This is the middle gear of a toy loader's lift drive. It runs free on a fixed 2 mm steel pin between two case faces 6.9 mm apart; the lower face is the datum. It is driven by a 10-tooth pinion, 12 mm away, with teeth from 3.4 to 6.9 mm up, and slows it 3.8:1. It drives a 40-tooth wheel, 12.5 mm away, with teeth from 0.9 to 3.9 mm up, and slows that 4:1. All teeth are of module 0.5; the driving pinion is shifted by +0.35, the driven wheel by -0.35. When the arms are blocked it carries up to 47 mN m. Sixty thousand are needed each year, for greased running indoors.

The two ratios and centre distances call for a 38-tooth wheel and a 10-tooth pinion on one axis. I mould them together in acetal: both sets of teeth lie in the same half of the mould, so they come out true to each other.

The pinion is the weak place. At 47 mN m its teeth carry 47 / 2.5 = 19 N over the mate's 3 mm width, about 40 MPa at the root. Acetal stands that for the short time that a blockage lasts. A shift of +0.35 thickens these teeth, and the wheel takes -0.35 to suit its own mate.

The wheel is 2 mm thick and the pinion 4.2 mm long, so the pinion spans the driven wheel and the larger wheel passes 0.5 mm above it. A 4.2 mm collar, 0.3 mm high, takes the end thrust close to the pin, where it rubs least. Total float is 0.4 mm, and the 2.15 mm bore is chamfered at both ends.

CAD program (build123d, mm):

```python
"""Lift gear. z = 0 is the wheel's underside, 4.4 mm above the lower case face when the float is shared equally; the pinion points down.
Sizes ending in _S are heights over a plane 3.1 mm below that face."""

import functools
import math
from build123d import *

LEAD_IN = 0.3
PRESSURE, SHIFT, BACKLASH, FINE = 20, 0.35, 0.12, 0.5
GEAR_BORE = 2.15
GEAR_COLLAR_D = 4.2
GEAR_FACE = 2
THRUST = 0.3
PINION_TEETH = 10
LIFT_WHEEL_TEETH = 38
LIFT_WHEEL_S = (7.5, 9.5)
LIFT_PINION_S = 3.3


def polar(at, radius, angle):
    return at[0] + radius * math.cos(math.radians(angle)), at[1] + radius * math.sin(math.radians(angle))


def discs(d, *places):
    with BuildSketch() as sketch:
        with Locations(*[p[:2] for p in places or [(0, 0)]]):
            Circle(d / 2)
    return sketch.sketch


def prism(sketches, start, end, taper=0, plane=Plane.XY, tip=0):
    """Sketches extruded from one height over the plane to another; the taper draws them in toward the end, the tip chamfers it."""
    faces = [face for sketch in (sketches if isinstance(sketches, list) else [sketches]) for face in sketch.faces()]
    up = (0, 0, math.copysign(1, end - start))
    with BuildPart() as feature:
        for face in faces:
            block = extrude(face, abs(end - start), dir=up, mode=Mode.PRIVATE).solid()
            walls = [wall for wall in block.faces() if wall.bounding_box().size.Z > abs(end - start) / 2]
            block = block.draft(walls, Plane((0, 0, 0), z_dir=up), taper) if taper else block
            add(block.chamfer(tip, None, block.faces().sort_by(Axis((0, 0, 0), up))[-1].outer_wire().edges()) if tip else block)
    return plane.offset(start) * feature.part


def pad(sketches, start, end, taper=0, plane=Plane.XY, twin=None, mode=Mode.ADD, tip=0):
    """Adds a prism to the part in hand, and its mirror image about the twin plane."""
    solid = prism(sketches, start, end, taper, plane, tip)
    add([solid, solid.mirror(twin)] if twin else solid, mode=mode)


pocket = functools.partial(pad, mode=Mode.SUBTRACT)


def lead_in(d, places, mouth, depth, plane=Plane.XY, twin=None, mode=Mode.SUBTRACT):
    """Chamfers the mouths of holes; the depth's sign is the way in."""
    pad(discs(d + 2 * abs(depth), *places), mouth, mouth + 1.5 * depth, 45, plane, twin, mode)


def bore(d, places, low, high):
    """Holes right through, chamfered at both ends."""
    pocket(discs(d, *places), low, high)
    lead_in(d, places, low, LEAD_IN)
    lead_in(d, places, high, -LEAD_IN)


CENTRE = [(0, 0)]


def gear(teeth, module, shift=0.0):
    """A sketch of involute teeth, one of them on +x."""
    pressure, pitch = math.radians(PRESSURE), teeth * module / 2
    base, root, tip = pitch * math.cos(pressure), pitch - module * (1.25 - shift), pitch + module * (shift + (0.85 if shift > 0 else 1))
    start = max(base, root)

    def flank(radius, tooth, hand):
        roll = math.acos(min(base / radius, 1))
        half = (math.pi / 2 + 2 * shift * math.tan(pressure) - BACKLASH / 2 / module) / teeth + math.tan(pressure) - pressure - math.tan(roll) + roll
        return polar((0, 0), radius, tooth * 360 / teeth + hand * math.degrees(half))

    edges = []
    for tooth in range(teeth):
        for hand in (-1, 1):
            edges.append(Edge.make_three_point_arc(*(flank(r, tooth, hand) for r in (start, (start + tip) / 2, tip))))
            if root < start:
                edges.append(Edge.make_line(flank(root, tooth, hand), flank(start, tooth, hand)))
        edges += [Edge.make_line(flank(tip, tooth, -1), flank(tip, tooth, 1)), Edge.make_line(flank(root, tooth, 1), flank(root, tooth + 1, -1))]
    with BuildSketch() as sketch:
        make_face(edges)
    return sketch.sketch


wheel = gear(LIFT_WHEEL_TEETH, FINE, -SHIFT)
pinion = gear(PINION_TEETH, FINE, SHIFT)
pinion_l = LIFT_WHEEL_S[0] - LIFT_PINION_S

with BuildPart() as part:
    extrude(wheel, GEAR_FACE)
    extrude(pinion, -pinion_l)
    pad(discs(GEAR_COLLAR_D), GEAR_FACE, GEAR_FACE + THRUST)
    bore(GEAR_BORE, CENTRE, -pinion_l, GEAR_FACE + THRUST)

result = part.part
```
